Two of these plates, 170 mm apart, make one lifting arm of a forging manipulator; each machine has two arms, so we need 24 plates a year. Measure everything from the arm's pivot, forward and up, with the arm at its lowest.

The plate carries these steel bosses, joined to it for good:
- pivot hub, 180 mm outside, at the datum
- tilt cylinder's boss, 130 mm, 245 forward and 30 down
- lift cylinder's boss, 90 mm, 1,075 forward and 170 down
- hanger's boss, 150 mm, 1,305 forward and 225 down

A 15 mm web joins the pair. Its underside runs from 950 forward, 20 down to 436 forward, 61 up.

The worst steady load is 53 kN down at the hanger for the pair, held by the lift cylinder. Hammer blows come on top of that, for years. The arm swings 22° in heat and scale.

Between hanger and lift cylinder the arm is a short cantilever: 53 kN × 0.23 m = 12.2 kN m, half of it in each plate. I choose 30 mm S355. At the lift boss the plate is 230 mm deep. With the boss's hole taken out, the stress is about 37 MPa at the lower edge, and the steel yields at 345 MPa. But the blows go on for years, and welded steel tires long before it yields: beside a fillet weld the plate stands swings of about 60 MPa two million times. So blows may swing the load at the hanger by some 85 kN for the pair, 1.6 times the steady load. The brief doesn't say how hard they are, so the welds round the bosses must be looked over for cracks at every service.

The outline follows the bosses. A 150 mm radius surrounds the pivot hub, and the plate is about 315 mm deep near the tilt boss. The top edge stays nearly 40 mm above the web, so there is room for a fillet weld.

At the tip the plate is narrower than the hanger's boss. It ends in an open seat that holds the boss over about 150° from behind, which keeps the nose short.

Each hole is cut 0.2 mm larger than its boss. The plate is flat and has no hand, so one cut shape serves all four places.

The model, in OpenSCAD:

```openscad
// Arm plate. x runs to the rear and y up, from a point on the floor between the front wheels; the arm's pivot lies at PIVOT.

$fn = 192;

WELD_GAP = 0.2;  // on the diameter of a cut hole for a welded boss; the welder eases the hole until bosses in line sit on one mandrel
PIVOT = [1020, 1270];
HANGER_TOP = [-285, 1045];
LIFT_TOP = [-55, 1100];
TILT_TOP = [775, 1240];
ARM_T = 30;
ARM_KNEE = [30, 1297];
ARM_BACK = [760, 1410];
ARM_CHIN = [-60, 1020];
ARM_END_R = 150;
ARM_HUB_D = 180;
TIP_D = 150;
TILT_BOSS_D = 130;
LIFT_BOSS_D = 90;

module knee() {
    translate(ARM_KNEE + [20, -57]) circle(r = 60);
}

module outline() {
    // front, from the hanger to the knee
    hull() {
        translate(HANGER_TOP) circle(r = TIP_D / 2 - 8);
        polygon([[-170, 990], ARM_CHIN, ARM_KNEE + [20, -57]]);
        knee();
    }
    // rear, from the knee to the pivot
    hull() {
        polygon([ARM_CHIN, PIVOT, ARM_BACK]);
        translate(PIVOT) circle(r = ARM_END_R);
        knee();
    }
}

module plate() {
    linear_extrude(height = ARM_T)
        difference() {
            outline();
            for (hole = [[HANGER_TOP, TIP_D], [LIFT_TOP, LIFT_BOSS_D], [TILT_TOP, TILT_BOSS_D], [PIVOT, ARM_HUB_D]])
                translate(hole[0]) circle(d = hole[1] + WELD_GAP);
        }
}

plate();
```
